**Lintel over a personnel door in the side of a generator container**

The wall above the doorway stands on this member, and the door's frame plates end against it. Heights are from the container's underside, depths from the wall's outer face.

- Posts: one each side, 1,070 mm apart and 120 deep.
- Doorway: its top is at 2,335.
- Wall above: corrugated sheet at depths of 5 to 40, with 80 mm of wool behind it, from the lintel up to the top rail at 2,778.
- Inner face, at depth 120: the plate for the door's seal laps it by 20 from below, and the wool's liner laps it by 20 from above. The plate is welded on along its upper edge, which must stay within reach.
- Load: up to 3 kN from the roof, through the wall.
- Rain reaches the outer side.
- Three doors a container make 180 a year.

A closed box suits a lintel that has something against three of its sides: sheet and wool on top, frame plates below and behind. I take 120 x 60 mm section with a 3 mm wall in S235, sawn to 1,070 mm to fit between the posts. At 180 a year that is one cut and some welding, with no tooling.

The 120 mm depth matches the posts, so the wall's outer and inner planes run on across the door.

The 60 mm height comes from the inner face. Seal plate and liner take 20 mm each, and the 20 mm left between them gives access for the plate's weld.

Strength follows easily. With 3 kN at mid-span the moment is 3,000 x 1,070 / 4 = 0.80 kN m, and over a section modulus of 21.5 cm³ this gives 37 MPa.

CAD program (CadQuery, mm):

```python
"""Door header. x runs along the wall and y through it; the origin is the middle of the underside, at height 2,335 and depth 60."""

import cadquery as cq

FRAME = 120  # depth of the wall framing
POST_WIDE, POST_THICK = 60, 3
DOORWAY_WIDE = 1070

x = DOORWAY_WIDE
y = FRAME
z = POST_WIDE
wall = POST_THICK

bore = (
    cq.Workplane("XY", origin=(0, 0, wall))
    .box(x, y - 2 * wall, z - 2 * wall, centered=(True, True, False))
    .edges("|X")
    .fillet(wall)
)

result = (
    cq.Workplane("XY")
    .box(x, y, z, centered=(True, True, False))
    .edges("|X")
    .fillet(2 * wall)
    .cut(bore)
)
```
